An air-operated glue valve opens when air lifts this piston and the stem fixed to it.

- Cylinder: 20 mm reamed bore. From its floor, the bore runs up to 28 mm and then widens to 20.6.
- The lower air port is centred 4 mm above the floor. With the valve shut, the piston's underside stands at 10 mm.
- Below: a 4 mm steel stem with an M3 end, 5.5 mm long over all, and a flat shoulder.
- Above: a closing spring 14 mm across presses with 50 N, or 57 N with the valve open, and an adjusting screw with a 3.4 mm flat tip stops the piston after 1 mm.
- Seal: O-ring 17 x 1.5, which must stay in the 20 mm bore.
- Dry air, 4 to 6 bar, on either side.
- One per machine, 300 machines a year.

At 6 bar the piston sees 0.6 x 314 = 188 N, little for any metal, so I turn it from 6061 bar and leave it uncoated.

It is 19.9 mm across and 11 mm tall, a little over half its diameter, to keep it from tilting. From 10 mm above the floor it reaches 21, and 22 when lifted, well inside the straight bore. A groove 2 mm wide at mid-height has its floor at 17.5 mm diameter. That leaves 1.25 mm for the 1.5 mm cord, a squeeze of 17%. Both rims have 0.5 mm chamfers.

The M3 thread goes in from below, 6.5 mm deep, so the stem's shoulder seats before its end bottoms. The top stays flat for spring and stop. Open at 6 bar, the screw's tip takes about 181 - 57 = 124 N on 9 mm², or 14 MPa, which bare aluminium stands.

CAD program (CadQuery, mm):

```python
"""Piston. Its underside is at z = 0, which is 10 mm above the cylinder's floor with the valve shut; z points up."""

import cadquery as cq

CYLINDER_D = 20
PISTON_H = 11
COARSE = {3: 0.5, 4: 0.7, 5: 0.8, 6: 1}


def tapped(m, depth):
    """A blind tapped hole, going up from z = 0."""
    pitch = COARSE[m]
    drilled = cq.Workplane("XY").circle((m - pitch) / 2).extrude(depth + 2 * pitch)
    thread = cq.Workplane("XY").circle(m / 2).extrude(depth)
    return drilled.union(thread)


def groove(r, floor, middle, width):
    return [(r, middle + width / 2), (floor, middle + width / 2), (floor, middle - width / 2), (r, middle - width / 2)]


PISTON_R = CYLINDER_D / 2 - 0.05
PISTON_OUTSIDE = [(PISTON_R - 0.5, PISTON_H), (PISTON_R, PISTON_H - 0.5), *groove(PISTON_R, CYLINDER_D / 2 - 1.25, PISTON_H / 2, 2), (PISTON_R, 0.5), (PISTON_R - 0.5, 0)]
PISTON_HOLE = tapped(3, 6.5)

piston = (
    cq.Workplane("XZ")
    .polyline([(0, PISTON_H), *PISTON_OUTSIDE, (0, 0)])
    .close()
    .revolve(360, (0, 0, 0), (0, 1, 0))
    .cut(PISTON_HOLE)
)

result = piston
```
